- Links a paper cutter's lever to its knife carrier and stops both at the ends of a curved slot. Its front end also rests on a latch when the knife is up.
- Distances run back from the frame plate's front face.
- Frame plate: 0 to 5 mm; slot 14.5 mm wide.
- Knife carrier: 5.1 to 15.1 mm; bore 14 mm.
- Lever eye: 15.5 to 27.5 mm; bore 14 mm.
- Latch: 5 mm plate, 0.2 to 5.2 mm in front. With the knife up, its tip stands 12.5 mm from the pin's axis and must catch the pin.
- A moving link passes 5.5 mm in front; a cover lies 36 mm behind.
- Loads: 4 kN across the pin in a cut, 3.8 kN on the latch.
- 50 cuts a day for ten years, greased, in paper dust. It must come out for service.
- 3,000 a year.

Turning in the bores under load and striking the latch and the slot's ends all call for a hard surface over a tough core. The pin is therefore turned from 16MnCr5, case-hardened all over and ground on the journal to 13.95 mm, a close running fit in the 14 mm bores.

A head of 20 mm diameter stops the pin passing through the slot and gives the latch something to prop. It leaves 2.5 mm to the latch's tip, so the latch can swing in underneath. The head is 4.5 mm thick, which leaves 0.9 mm to the moving link before end play.

The latch load and the lever's eye lie 24 mm apart. Even if nothing between them helped, bending would be 3,800 x 24/267 = 342 MPa, which the core carries.

A 10 mm groove behind the eye takes a spring clip with 0.5 mm of end play, so the pin comes out forwards once the front housing and the rear cover are off.

The model, in CadQuery:

```python
"""Left guide pin. The latch props its head; a clip behind the lever's eye keeps it in.

z runs back from the head's rear face, which lies 0.1 mm in front of the frame plate.
FRAME_Y, PIN_Y and ROOT_Y, the middle of the lever's eye, count from the front housing's face.
"""

import cadquery as cq

FRAME_Y = 25
PIN_D = 14
FIT = 0.05
LUG_D = 20
LUG_T = 4.5
PIN_CLIP = (10, 20, 1.2)
ROOT_Y = 46.5
BOSS_H = 6

PIN_Y = FRAME_Y - 0.1  # the head's rear face, just in front of the frame plate
LEFT_GRIP = ROOT_Y + BOSS_H - PIN_Y + 0.4
LEFT_PIN_L = LEFT_GRIP + 4

r, h, n, groove, end = (PIN_D - FIT) / 2, LUG_D / 2, PIN_CLIP[0] / 2, LEFT_GRIP + PIN_CLIP[2] + 0.05, LEFT_PIN_L

result = (
    cq.Workplane("XZ")
    .polyline([
        (0, -LUG_T), (h - 0.5, -LUG_T), (h, 0.5 - LUG_T), (h, 0), (r, 0),
        (r, LEFT_GRIP), (n, LEFT_GRIP), (n, groove), (r, groove),
        (r, end - 0.5), (r - 0.5, end), (0, end),
    ])
    .close()
    .revolve(360, (0, 0, 0), (0, 1, 0))
)
```
